- Main frame of a swivelling bench vise: holds the fixed jaw plate, guides the moving jaw, offers a hammering flat of at least 60 x 60 mm (1,000 N).
- Datum: bench top and swivel axis; x runs rearwards.
- Base: flat ring at height 20, bore 110, outside 126.
- Two M10 lock screws at 47 mm either side; 14 mm heads bear at 33.
- Moving slide: 50 wide, from 38 to 92 high, its top edges chamfered 1.5 mm, open below by a 34 mm channel. Fully out, its end is at x = 0; it needs 100 mm of guide.
- Nut: stands at height 48 inside that channel, x = -32 to 28, with a 19.8 x 8 mm peg at x = 15 and an M10 bolt from below, its head on a 28 x 4 mm washer that spans the peg's hole.
- Plate: 150 x 17.5 x 9, back at x = -62, top at 152; two M6 screws 70 apart, 9 mm deep.
- Loads: 8 kN on the plate, 8.8 kN on the peg, about 6 kN down at the guide's front.
- 5,000 a year.

A slide that ends at x = 0 and needs 100 mm of guide calls for a floor reaching far forward, so a shelf runs out to x = -102. It carries 6 kN at its tip. A keel, 30 wide and 10 high, stiffens it from inside the slide's channel, and its top is the nut's seat.

The housing is 64 mm wide, which leaves walls just under 7 mm beside the tunnel. Off-centre work twists them, so I take ductile iron, sand cast round a core. The tunnel is broached through to 50.3 x 54.3 mm, for 0.3 mm of play, with 1.5 mm radii in the roof's corners.

The fixed jaw flares from the housing to a bar, with a ledge under the plate. Behind it an anvil, 72 mm wide and 13 mm thick, rests on a slanted rib. A 109.7 mm spigot centres the foot in the base. The 20 mm peg hole goes right through, so the nut's bolt can come from below.

The model, in build123d:

```python
"""Body."""

from functools import cache
from math import radians, tan
from build123d import *

DRAFT, STOCK = 1.2, 2  # body and moving jaw are parted on their middle plane
CAST_R, EDGE_R = 3, 1.5
BASE_H, FOOT_TOP, SLIDE_BOTTOM, AXIS, SLIDE_TOP = 20, 35.5, 38, 65, 92
ROOF_TOP, ANVIL_TOP, BAR_BOTTOM, BAR_TOP, PLATE_TOP = 110, 113, 126.5, 150.5, 152
JAW_W = 150
BAR_W = 149
BAR_T = 15
LEDGE = 4
PLATE_H = 17.5
PLATE_T = 9
JAW_SCREW = 6
JAW_SCREW_PITCH = 70
JAW_TAP_DEPTH = 10.5
JAW_DRILL = 5
JAW_DRILL_DEPTH = 12
HORN_W, HORN_BACK, HORN_TOP, HORN_END, HORN_SLOPE, HORN_TILT, COVE_R, FLARE_R = 147, 12, 148, 132, 21, 11, 18, 5
LEDGE_TOP = PLATE_TOP - PLATE_H
JAW_SCREW_Z = PLATE_TOP - PLATE_H / 2
SLIDE_END = 230
SLIDE_W = 50
SEAT, HOUSING_W, FOOT_D = -62, 64, 129
BACK_END, BACK_R, FLARE_END = 0, 90, -10
COLLAR_PATH, COLLAR_T, COLLAR_W, COLLAR_R = [(-51, 20), (-53.5, 62), (-45, 97)], 17, 80, 7
ANVIL_FRONT, ANVIL_REAR, ANVIL_W, ANVIL_T = 8, 77.5, 72, 13
RIB_X, RIB_T, RIB_KNEE, RIB_LEAN = 19.5, 13, 65, 35
SHELF_END, SHELF_W, SHELF_TIP, SHELF_ROOT, SHELF_R, SHELF_CORNER = -102, 56, 33, 25, 130, 10
HEEL_X, HEEL_TOP, HEEL_R = -62.5, 54, 9  # the fillet from the shelf up into the collar
PAD_END, PAD_W = 57, 56
KEEL_W, KEEL_H, KEEL_RAMP, KEEL_END = 30, 10, 18, 50  # a rib on the floor, inside the slide's channel: it stiffens the shelf and carries the nut
SLIDE_PLAY, TUNNEL_R, BROACH_STOCK = 0.3, 1.5, 1.5  # the roof's corners are round
SPIGOT_D, SPIGOT_H = 109.7, 2.5
LOCK_Y = 47
LOCK_SEAT = 33
LOCK_SEAT_D = 16
LOCK_CLEAR = 11
NUT_X = -32
PEG_AT = 47
PEG_HOLE = 20
TUNNEL_W, TUNNEL_H = SLIDE_W + SLIDE_PLAY, SLIDE_TOP - SLIDE_BOTTOM + SLIDE_PLAY
LOCK_PLACES = [(0, -LOCK_Y), (0, LOCK_Y)]
JAW_SCREW_PLACES = [(-JAW_SCREW_PITCH / 2, 0), (JAW_SCREW_PITCH / 2, 0)]
UP = (Align.CENTER, Align.CENTER, Align.MIN)
DOWN = (Align.CENTER, Align.CENTER, Align.MAX)


def across(x, z=0):
    """The plane square to the slide at x; its axes are y and z."""
    return Plane((x, 0, z), x_dir=(0, 1, 0), z_dir=(1, 0, 0))


def drafted(outline, width, corner=0, edge=0):
    """A side outline drawn from the middle plane to the near side, with draft and rounded corners and edges."""
    with BuildPart() as slab:
        with BuildSketch() as sketch:
            add(outline)
            if corner:
                fillet(sketch.vertices(), corner)
        extrude(amount=width / 2)
        draft(slab.faces().filter_by(Plane.XY, reverse=True), Plane.XY, DRAFT)
        if edge:
            fillet(slab.faces().sort_by(Axis.Z)[-1].edges(), edge)
    return Plane.XZ * slab.part


def side_rectangle(x0, x1, z0, z1):
    with BuildSketch() as outline:
        with Locations(((x0 + x1) / 2, (z0 + z1) / 2)):
            Rectangle(abs(x1 - x0), z1 - z0)
    return outline.sketch


def jaw_half(outline, seat, way, width, flare):
    """The near half of a jaw: its side outline flares from width into a horn that carries the bar."""
    back, slope = seat + way * HORN_BACK, tan(radians(HORN_SLOPE))
    root = HORN_END - (HORN_W - width) / 2 * slope
    with BuildPart() as half:
        add(drafted(outline, JAW_W))
        with BuildSketch() as plan:
            Rectangle(2 * SLIDE_END + 1, width)
            Polygon((flare, -width / 2), (back, -HORN_W / 2), (seat, -HORN_W / 2), (seat, -width / 2), align=None)
            fillet(plan.vertices().sort_by_distance((flare, -width / 2))[0], FLARE_R)
        extrude(amount=PLATE_TOP, mode=Mode.INTERSECT)
        crown = half.faces().filter_by(GeomType.CONE).sort_by(SortBy.AREA)[-1]
        fillet([e for e in crown.edges() if e.center().Y < -1 and abs((e @ 0).X - (e @ 1).X) > 1.5], EDGE_R)
        with BuildSketch(across(back, root).rotated((0, -way * HORN_TILT, 0))) as under:
            Polygon((-width / 2, 0), (-JAW_W, (JAW_W - width / 2) * slope), (-JAW_W, -JAW_W), (-width / 2, -JAW_W), align=None)
            fillet(under.vertices().sort_by_distance((-width / 2, 0))[0], COVE_R)
        extrude(amount=JAW_W, both=True, mode=Mode.SUBTRACT)
        add(drafted(side_rectangle(seat + way * BAR_T, seat - way * (LEDGE + 1), BAR_BOTTOM - 1, PLATE_TOP + STOCK), BAR_W, CAST_R, 1))
    return half.part


def plate_seat(seat, way):
    """What is machined off a jaw's bar: the top, the step for the plate, and two tapped holes."""
    with BuildPart() as cut:
        with Locations((seat, 0, BAR_TOP)):
            Box(4 * BAR_T, JAW_W, 2 * STOCK, align=UP)
        with Locations((seat - way * PLATE_T / 2, 0, LEDGE_TOP)):
            Box(PLATE_T, JAW_W, PLATE_H, align=UP)
        with Locations(Plane((seat, 0, JAW_SCREW_Z), x_dir=(0, 1, 0), z_dir=(way, 0, 0))), Locations(*JAW_SCREW_PLACES):
            Cylinder(JAW_SCREW / 2, JAW_TAP_DEPTH, align=UP)
            Cylinder(JAW_DRILL / 2, JAW_DRILL_DEPTH, align=UP)
    return cut.part


@cache
def keel():
    """The near half of the rib on the tunnel's floor, as cast."""
    floor, top = SLIDE_BOTTOM + BROACH_STOCK, SLIDE_BOTTOM + KEEL_H + STOCK
    start = SHELF_END + CAST_R + 1
    with BuildSketch() as side:
        Polygon((start, floor - CAST_R), (KEEL_END, floor - CAST_R), (KEEL_END, floor), (KEEL_END - KEEL_RAMP, top), (start + KEEL_RAMP, top), (start, floor), align=None)
    return drafted(side.sketch, KEEL_W + 2 * BROACH_STOCK)


def tunnel_core(past):
    """The cored room for the slide; it runs past the shelf and the anvil."""
    with BuildPart() as room:
        add(drafted(side_rectangle(SHELF_END - past, ANVIL_REAR + past, SLIDE_BOTTOM + BROACH_STOCK, SLIDE_BOTTOM + TUNNEL_H - BROACH_STOCK), TUNNEL_W - 2 * BROACH_STOCK, CAST_R, STOCK))
        add(keel(), mode=Mode.SUBTRACT)
        mirror(about=Plane.XZ)
    return room.part


def tunnel_section():
    """The broached guide, from the middle of its floor."""
    with BuildSketch() as section:
        Rectangle(TUNNEL_W, TUNNEL_H, align=UP[1:])
        fillet(section.vertices().group_by(Axis.Y)[-1], TUNNEL_R)
        Rectangle(KEEL_W, KEEL_H, align=UP[1:], mode=Mode.SUBTRACT)
    return section.sketch


@cache
def body_casting():
    """The body as cast, solid where the core goes."""
    anvil_bottom, guide = ANVIL_TOP - ANVIL_T, SLIDE_BOTTOM + STOCK
    lean = (anvil_bottom - RIB_KNEE) * tan(radians(RIB_LEAN))
    front, middle, rear = COLLAR_PATH[0][0], RIB_X + RIB_T / 2, RIB_X + RIB_T
    with BuildSketch() as housing:
        with BuildLine():
            Polyline((BACK_END, ROOF_TOP), (middle + lean, ROOF_TOP), (middle + lean, anvil_bottom), (middle, RIB_KNEE), (middle, BASE_H), (front, BASE_H), (front, ROOF_TOP))
            RadiusArc((front, ROOF_TOP), (SEAT, BAR_BOTTOM + 1), -COVE_R)
            Polyline((SEAT, BAR_BOTTOM + 1), (SEAT, HORN_TOP), (SEAT + HORN_BACK, HORN_TOP))
            RadiusArc((SEAT + HORN_BACK, HORN_TOP), (BACK_END, ROOF_TOP), BACK_R)
        make_face()
    with BuildSketch() as anvil:  # on its slanted rib
        Polygon((RIB_X, BASE_H), (rear, BASE_H), (rear, RIB_KNEE), (rear + lean, anvil_bottom), (ANVIL_REAR, anvil_bottom), (ANVIL_REAR, ANVIL_TOP + STOCK),
                (ANVIL_FRONT, ANVIL_TOP + STOCK), (ANVIL_FRONT, anvil_bottom), (RIB_X + lean, anvil_bottom), (RIB_X, RIB_KNEE), align=None)
    with BuildSketch() as ledge:
        with BuildLine():
            Polyline((front, SHELF_ROOT), (front, HEEL_TOP), (HEEL_X, HEEL_TOP), (HEEL_X, guide), (SHELF_END, guide), (SHELF_END, SHELF_TIP))
            RadiusArc((SHELF_END, SHELF_TIP), (front, SHELF_ROOT), -SHELF_R)
        make_face()
        fillet([v for v in ledge.vertices() if (v.X, v.Y) != (HEEL_X, guide)], CAST_R)
        fillet(ledge.vertices().sort_by_distance((HEEL_X, guide))[0], HEEL_R)
    with BuildSketch() as bow:
        SlotArc(Edge.make_three_point_arc(*COLLAR_PATH), COLLAR_T)
    with BuildPart() as collar:
        add(drafted(bow.sketch, COLLAR_W, edge=COLLAR_R))
        with BuildSketch(Plane.XZ):  # it runs out into the foot's rim
            Polygon((0, BASE_H), (FOOT_D / 2, BASE_H), (FOOT_D / 2, FOOT_TOP), (FOOT_D / 2 + COLLAR_T, ROOF_TOP), (0, ROOF_TOP), align=None)
        revolve(axis=Axis.Z, mode=Mode.INTERSECT)
    with BuildPart() as foot:
        add(drafted(side_rectangle(-JAW_W, JAW_W, BASE_H - SPIGOT_H - STOCK - 1, FOOT_TOP), JAW_W))
        Cylinder(FOOT_D / 2, FOOT_TOP + 1, align=UP, mode=Mode.INTERSECT)
        fillet(foot.edges().filter_by(GeomType.ELLIPSE).filter_by(lambda e: e.center().Z > BASE_H), EDGE_R)
    with BuildPart() as shelf:  # carries the slide when the jaw is open
        add(drafted(ledge.sketch, SHELF_W, edge=STOCK))
        with BuildSketch():
            RectangleRounded(1 - 2 * SHELF_END, SHELF_W + 1, SHELF_CORNER)
        extrude(amount=AXIS, mode=Mode.INTERSECT)
    with BuildPart() as body:
        add([jaw_half(housing.sketch, SEAT, 1, HOUSING_W, FLARE_END), foot.part, collar.part, shelf.part, keel()])
        add(drafted(anvil.sketch, ANVIL_W, EDGE_R))
        add(drafted(side_rectangle(middle, PAD_END, BASE_H, guide), PAD_W, CAST_R, EDGE_R))
        fillet(body.edges().sort_by_distance((ANVIL_FRONT, -HOUSING_W / 4, ROOF_TOP))[0], STOCK)
        deck = body.faces().sort_by_distance((0, -LOCK_Y, FOOT_TOP))[0]
        fillet(deck.edges().filter_by(GeomType.LINE).filter_by(lambda e: e.center().Y < -1), STOCK)
        mirror(about=Plane.XZ)
    return body.part


with BuildPart() as body:
    add(body_casting())
    add([tunnel_core(2 * CAST_R), plate_seat(SEAT, 1)], mode=Mode.SUBTRACT)
    with Locations(((ANVIL_FRONT + ANVIL_REAR) / 2, 0, ANVIL_TOP)):
        Box(ANVIL_REAR - ANVIL_FRONT + 2, JAW_W, 2 * STOCK, align=UP, mode=Mode.SUBTRACT)
    with BuildSketch(across(0, SLIDE_BOTTOM)):
        add(tunnel_section())
    extrude(amount=JAW_W, both=True, mode=Mode.SUBTRACT)
    with Locations((0, 0, BASE_H)):
        Cylinder(JAW_W / 2, BASE_H, align=DOWN, mode=Mode.SUBTRACT)
        Cylinder(SPIGOT_D / 2, SPIGOT_H, align=DOWN)
    with Locations((0, 0, LOCK_SEAT)), Locations(*LOCK_PLACES):
        Cylinder(LOCK_SEAT_D / 2, CAST_R, align=UP, mode=Mode.SUBTRACT)
        Cylinder(LOCK_CLEAR / 2, LOCK_SEAT, align=DOWN, mode=Mode.SUBTRACT)
    with Locations((NUT_X + PEG_AT, 0, AXIS)):
        Cylinder(PEG_HOLE / 2, AXIS, align=DOWN, mode=Mode.SUBTRACT)

result = body.part
```
